A lock bolt holds the drone's arm in flight, and it must not unscrew itself. Design what stops it, to be released with one thumb.

Datum is the bolt's axis, which is level; its thread is M6 with 1 mm pitch. Its collar, 14 mm across, has a groove 8 mm wide and 10 mm across at the bottom. The collar's inner end is a cone, which rises from the 10 mm shank to 14 mm over a length of 4 mm. The floor plate's underside is 16.6 mm below the axis. Under the groove the plate is notched, from 5 mm inboard to 3 mm outboard of the axis. Two M3 threads in the plate lie in line with the groove, 59 and 71 mm inboard. Facing out along the arm, the body's edge is to the left, about 13 mm from the groove's middle, and the thumb comes from there.

The bolt should snap in as it is screwed home. Rain and vibration; 120 a year.

One leaf spring can be catch, hinge and thumb lever together. I laser-cut it from 0.76 mm 301 spring strip, which needs no coating, and screw it under the floor plate with two M3 screws.

The leaf is 9 mm wide. Its end is bent up 90° at a 3.1 mm radius into a tooth, which passes through the notch into the groove. The tooth is 7 mm wide in the 8 mm groove, so the bolt can back off about half a turn from the middle and no more. At rest the tip presses on the groove's bottom with 0.3 mm of spring travel, so it does not rattle. As the bolt goes in, the collar's cone pushes the tip down, and the tip snaps into the groove half a turn before the bolt is home.

To free the bolt the tip must drop 2 mm, past the collar. An ear reaches 26 mm to the left, 13 mm beyond the body's edge, where a thumb finds it. The thumb presses about 33 mm from the root of a leaf that is 54 mm long. When the tip has dropped 3.3 mm from its unsprung place, 1 mm past the collar, the leaf sees about 340 MPa in bending and pushes back with 9 N. The thumb presses about 20 mm beside the leaf's middle, so it also twists it: that adds about 110 MPa of shear, which makes about 390 MPa together. This is easy on the thumb and well below the strip's limit.

CAD program (build123d, mm):

```python
"""Lock catch right. X points out along the arm, with the bolt's axis at x = 534; y = 0 is the groove's middle, and +Y is to the left; z = 0 is the leaf's underside, 17.4 mm below the axis."""

import math
from build123d import *

ARM_Z = 770                         # arm axis above the ground
THIN = 1.52
K_FACTOR, SPRING_K = 0.38, 0.5      # for a bend radius of one thickness, and of four
CLEAR = {3: 3.4, 4: 4.5, 5: 5.5, 6: 6.6, 8: 9}
BAY_H = 76.2                        # between the floor plate and the deck plate above it
BAY_Z = ARM_Z - BAY_H / 2
FLOOR_Z = BAY_Z - THIN
LOCK = (534, -23)
LOCK_GROOVE = (10, 6, 8)
CATCH_T, CATCH_R, CATCH_W, CATCH_TOOTH_W, CATCH_PRESS = 0.76, 3.1, 9, 7, 0.3       # leaf under the floor that keeps the bolt from turning out
CATCH_SCREWS = (463, 475)
CATCH_EAR = (504, 522, 26)


def outline(points, plane=Plane.XY):
    """A closed outline; a third number rounds that corner."""
    with BuildSketch(plane) as sketch:
        Polygon(*[p[:2] for p in points], align=None)
        for p in points:
            if len(p) > 2:
                fillet(sketch.vertices().sort_by_distance((p[0], p[1], 0))[0], p[2])
    return sketch.sketch


UP = (0, 0, 1)


def allowance(angle, t, r=None):
    """Flat length of a bend whose inside radius is one thickness, or r in spring strip."""
    return math.radians(abs(angle)) * (r + SPRING_K * t if r else (1 + K_FACTOR) * t)


def setback(angle, t, r=None):
    """From a bend's outer corner to its bend line in the flat."""
    return ((r or t) + t) * math.tan(math.radians(abs(angle)) / 2) - allowance(angle, t, r) / 2


def folded(blank, t, bends, r=None):
    """Sheet metal: a flat blank with its bends (point on the line, way to the flange, angle up), the outermost first."""
    sheet = Solid.extrude(blank.faces()[0], (0, 0, t))
    for point, way, angle in bends:
        way, zone = Vector(*way, 0), allowance(angle, t, r)
        start = Vector(*point, 0) - way * zone / 2
        hinge = Axis(start + Vector(0, 0, (r or t) + t if angle > 0 else -(r or t)), way.cross(Vector(UP)))
        base = sheet.split(Plane(start, z_dir=way), Keep.BOTTOM)
        flanges = sheet.split(Plane(start + way * zone, z_dir=way), Keep.TOP)
        roots = [f for f in base.faces() if abs((f.center() - start).dot(way)) < 1e-4 and f.normal_at().dot(way) > 0.99]
        knees = [Solid.revolve(f, abs(angle), hinge if angle > 0 else hinge.reverse()) for f in roots]
        flanges = flanges if isinstance(flanges, list) else flanges.solids()
        sheet = base.fuse(*knees, *[f.translate(-way * zone).rotate(hinge, angle) for f in flanges]).clean().solid()
    return sheet


CATCH_BACK = setback(90, CATCH_T, CATCH_R)
CATCH_LINE = LOCK[0] + CATCH_T / 2 - CATCH_BACK
CATCH_BENDS = [((CATCH_LINE, 0), (1, 0), 90)]


def catch_blank(hand):
    """The tooth at its end is bent up into the bolt's groove; the ear stands out beside the body."""
    (start, end, reach), wide, tooth = CATCH_EAR, CATCH_W / 2, CATCH_TOOTH_W / 2
    heel, tip = CATCH_SCREWS[0] - 5, CATCH_LINE - CATCH_BACK + ARM_Z + LOCK[1] - LOCK_GROOVE[0] / 2 + CATCH_PRESS - FLOOR_Z + CATCH_T
    points = [(heel, wide, 2), (heel, -wide, 2), (end, -wide), (end + 4, -tooth), (tip, -tooth, 0.4), (tip, tooth, 0.4), (end, tooth, 2), (end, reach, 4), (start, reach, 4), (start, wide, 3)]
    with BuildSketch() as blank:
        add(outline([(p[0], hand * p[1], *p[2:]) for p in points[::hand]]))
        with Locations([(r, 0) for r in CATCH_SCREWS]):
            Circle(CLEAR[3] / 2, mode=Mode.SUBTRACT)
    return blank.sketch


hand = 1

with BuildPart() as catch:
    add(folded(catch_blank(hand), CATCH_T, CATCH_BENDS, CATCH_R))

result = catch.part
```
